The bonnet of a tracked machine opens on two hinges. Each needs a base inside the bonnet's nose. Measure x outward from the machine's middle and v up the nose from the screw line.
- Screws: two M8 × 16 button heads at x 153 and 239, v 0, driven from outside through 8.6 mm of washer, skin and doubler.
- Hinge arms: two 5 mm plates welded on edge to the inner face at x 177 and 267, from v −28 to 8.
- Nobody can reach behind it with a spanner.
- Load: half of a 45 kg bonnet, plus up to 34 Nm from a gas spring.
- The same piece should serve left and right.
- 50 a year.

With no access from behind, the pad has to be its own nut, so both holes are tapped M8. The screws have 16 − 8.6 = 7.4 mm left, and an 8 mm plate uses all of that without letting them stick out.

The plate is 147 × 52 and reaches past both arms and both screws. The gas spring's 34 Nm tries to tip it about its upper edge, 22 mm from the screw line. That puts about 1.5 kN on the two screws together, little for M8.

It is laser-cut from S355, which takes the arms' welds well. Both faces are alike and the threads go right through, so the right-hand hinge uses the same plate turned over. The corners are rounded to 4 mm.

The part in FreeCAD (millimetres):

```python
"""Hinge pad."""

import FreeCAD as App
import Part
from FreeCAD import Vector

HINGE_BOLTS = [(153, 56), (239, 56)]
HINGE_PAD_V = (-30, 22)

pad = Part.makeBox(285 - 138, HINGE_PAD_V[1] - HINGE_PAD_V[0], 8, Vector(138, HINGE_PAD_V[0], -4))
pad = pad.makeFillet(4, [e for e in pad.Edges if e.BoundBox.ZLength > 7])
holes = [Part.makeCylinder(8 / 2, 10, Vector(x, 0, -5)) for x, _ in HINGE_BOLTS]
pad = pad.cut(holes)

result = pad
Part.show(result)
```
